This is the hub between a gearmotor shaft and a bonded rubber tyre, on an indoor robot of 12 kg. All positions run outward along the axle from the gearmotor's face.

- Shaft: 8 mm across with a flat 3 mm from its centre. The flat begins at 9 mm and the shaft ends at 26 mm, with an M4 thread in its end.
- Tyre: 25 mm wide, its middle at 22 mm, with a bore of 88.3 mm.
- Screw heads on the motor's mounting reach out to 4 mm; stay clear of them.

The wheel carries up to 60 N. Torque is 1 N·m in steady running and 3 N·m at peak, at up to 77 rpm. Once the gearmotor is out of the robot, the wheel must come off it with one tool. Yearly need: 2,000.

At 2,000 a year a mould pays, and glass-filled PA6 is stiff enough for a thin web and rim. The mould parts at the web, so the rim is fullest there, 89 mm across, and both sides have 1° of draft.

The 2.4 mm web starts at 26 mm, exactly on the shaft's end. One M4 screw through it clamps the hub, and the shaft sets its position. The web therefore lies outside the tyre's middle, and six ribs on the motor side tie the boss to the rim.

The boss reaches back to 10 mm, clear of the screw heads. A bush of aluminium 6061-T6, 16 mm long, is moulded into it, and the bush's D-shaped bore turns the wheel, so that the screw carries no torque. A bore in the plastic itself would need draft: 8.04 mm at the web, it would be about 8.4 mm at the mouth, and hold the shaft closely near the web only. That is too little for the torque: half the flat is 2.65 mm wide, so 3 N·m presses on it with 3,000 / (2/3 × 2.65) = 1,700 N, and with 5 mm of the bore's length bearing, the flat's edge would see 2 × 1,700 / (2.65 × 5) = about 260 MPa, where moist glass-filled PA6 stands about 100 MPa.

The bush's bore is 8.04 mm all through, so its whole length bears, at 2 × 1,700 / (2.65 × 16) = 80 MPa, where the aluminium yields at about 240 MPa. Outside, the bush is a hexagon of 12 mm across flats, with a groove round the middle of its length, 2 mm wide and 11 mm across at its floor, that keeps it from sliding out of the plastic. The program draws bush and plastic as one solid. Half a side is 3.46 mm wide and 14 mm of the length bears, so the six sides press on the plastic with 3,000 / (6 × 1/2 × 3.46 × 14 × 2/3 × 3.46) = 9 MPa at most. The boss is 19 mm across, which leaves 2.6 mm of plastic over the hexagon's corners. The price is a bush cut from hexagon bar and broached, and laid in the mould for each wheel. The rim is 2.8 mm thick at the web and thins towards its edges.

CAD program (build123d, mm):

```python
"""Wheel."""

import math
from functools import cache
from build123d import *

DRAFT = 1
WALL = 2.4
CLEAR = {2.5: 2.9, 2.9: 3.3, 3: 3.4, 4: 4.5}
WHEEL_W = 25
TRACK = 280
RIM_D = 89
MOTOR_FACE = 118
AXLE_D = 8
AXLE_FLAT = 3
AXLE_L = 26
HIGH = (Align.CENTER, Align.CENTER, Align.MAX)
CUT = Mode.SUBTRACT


def tan(degrees):
    return math.tan(math.radians(degrees))


def holes(points, d, plane=Plane.XY, depth=None):
    """Holes through all, or blind ones that go down from the plane."""
    with Locations(plane), Locations(*points):
        Cylinder(d / 2, depth or 1600, align=HIGH if depth else (Align.CENTER,) * 3, mode=CUT)


def drafted(d, length, draft=DRAFT):
    """A round post that hangs from z = 0, where it is d across, and widens toward its root."""
    return Solid.make_cone(d / 2 + length * tan(draft), d / 2, length, Plane.XY.offset(-length))


def round_part(steps):
    """A turned part from the corners (radius, z) of its half section."""
    with BuildPart() as part:
        with BuildSketch(Plane.XZ):
            with BuildLine():
                Polyline(*steps, close=True)
            make_face()
        revolve(axis=Axis.Z)
    return part.part


def flat_shaft(d, flat, z0, z1):
    with BuildPart() as shaft:
        with BuildSketch(Plane.XY.offset(z0)):
            Circle(d / 2)
            split(bisect_by=Plane.YZ.offset(flat), keep=Keep.BOTTOM)
        extrude(amount=z1 - z0)
    return shaft.part


RIM_MID, AXLE_HOLE = AXLE_L + WALL / 2, (AXLE_D + 0.04, AXLE_FLAT + 0.02)
WHEEL_MID = TRACK / 2 - MOTOR_FACE
BOSS_D, BOSS_Z = 19, 10


def rim_body(inset):
    """The rim is fullest at its web, where the mould parts."""
    r, z0, z1 = RIM_D / 2 - inset, WHEEL_MID - WHEEL_W / 2, WHEEL_MID + WHEEL_W / 2
    return round_part([(0, z0), (r - (RIM_MID - z0) * tan(DRAFT), z0), (r, RIM_MID), (r - (z1 - RIM_MID) * tan(DRAFT), z1), (0, z1)])


@cache
def make_wheel():
    """The aluminium bush in its boss is drawn as one with the plastic."""
    inside = RIM_D / 2 - 2.8
    with BuildPart() as wheel:
        add(rim_body(0))
        add(Pos(0, 0, AXLE_L) * drafted(2 * inside, 20), mode=CUT)
        add(Pos(0, 0, AXLE_L + WALL) * Rot(180, 0, 0) * drafted(2 * inside, 10), mode=CUT)
        add(Pos(0, 0, BOSS_Z) * Rot(180, 0, 0) * drafted(BOSS_D, AXLE_L + 1 - BOSS_Z))
        for angle in (30, 90, 150):
            with BuildSketch(Plane.YZ.rotated((0, 0, angle))):
                Polygon((-0.6, 17), (0.6, 17), (0.8, RIM_MID), (-0.8, RIM_MID), align=None)
            extrude(amount=inside + 1, both=True)
        add(flat_shaft(*AXLE_HOLE, BOSS_Z - 1, AXLE_L), mode=CUT)  # the bush's bore, without draft
        holes([(0, 0)], CLEAR[4])
    return wheel.part


result = make_wheel()
```
